Wooden pallets of 500 kg roll over a deck of parallel driven rollers, 127 mm apart, and we need the rollers' bodies: 540 a year. Each body joins two end pieces whose shoulders stand 806 mm apart, with spigots 72.9 mm in diameter and 5 mm long and rims of 76 mm; the bearings' centres are 869 mm apart, and a stop bar 42 mm thick must rise between neighbouring rollers. On a poor pallet three rollers may carry everything, 1640 N each, possibly at mid-length.

The stop bar leaves at most 85 mm for the diameter, and the end pieces' rims ask for about 76 mm. Standard steel tube of 76.1 × 2 mm fits both and leaves 4.5 mm on each side of the bar.

With 1640 N at mid-length the bending moment is 1640 × 869 / 4 = 356 N m. The section modulus is 8400 mm³, so the stress is 42 MPa, and the tube sags by about 0.3 mm. S235 is ample and welds easily to the ends.

The tube is sawn, then each end is faced and bored to 73 mm. As supplied, the inside is 72.1 mm and not true enough to centre a bearing. The bore gives the spigot 0.1 mm of play and leaves a 1.55 mm wall, where bending is small. It is 6 mm deep for a 5 mm spigot, so the shoulder always seats on the tube's end.

Zinc plating follows once the ends are welded in.

The model, in CadQuery:

```python
"""Roller tube."""

import cadquery as cq

ROLLER_D, ROLLER_WALL, ROLLER_HALF = 76.1, 2, 403
SPIGOT_D = 72.9
SPIGOT_L = 5
TUBE_SEAT, TUBE_SEAT_L = SPIGOT_D + 0.1, SPIGOT_L + 1  # bored in each end of the tube
SIDES = (-1, 1)

tube = (
    cq.Workplane("XY", origin=(0, 0, -ROLLER_HALF))
    .circle(ROLLER_D / 2)
    .circle(ROLLER_D / 2 - ROLLER_WALL)
    .extrude(2 * ROLLER_HALF)
)
for s in SIDES:
    seat = (
        cq.Workplane("XY", origin=(0, 0, s * ROLLER_HALF))
        .circle(TUBE_SEAT / 2)
        .extrude(-s * TUBE_SEAT_L)
    )
    tube = tube.cut(seat)

result = tube
```
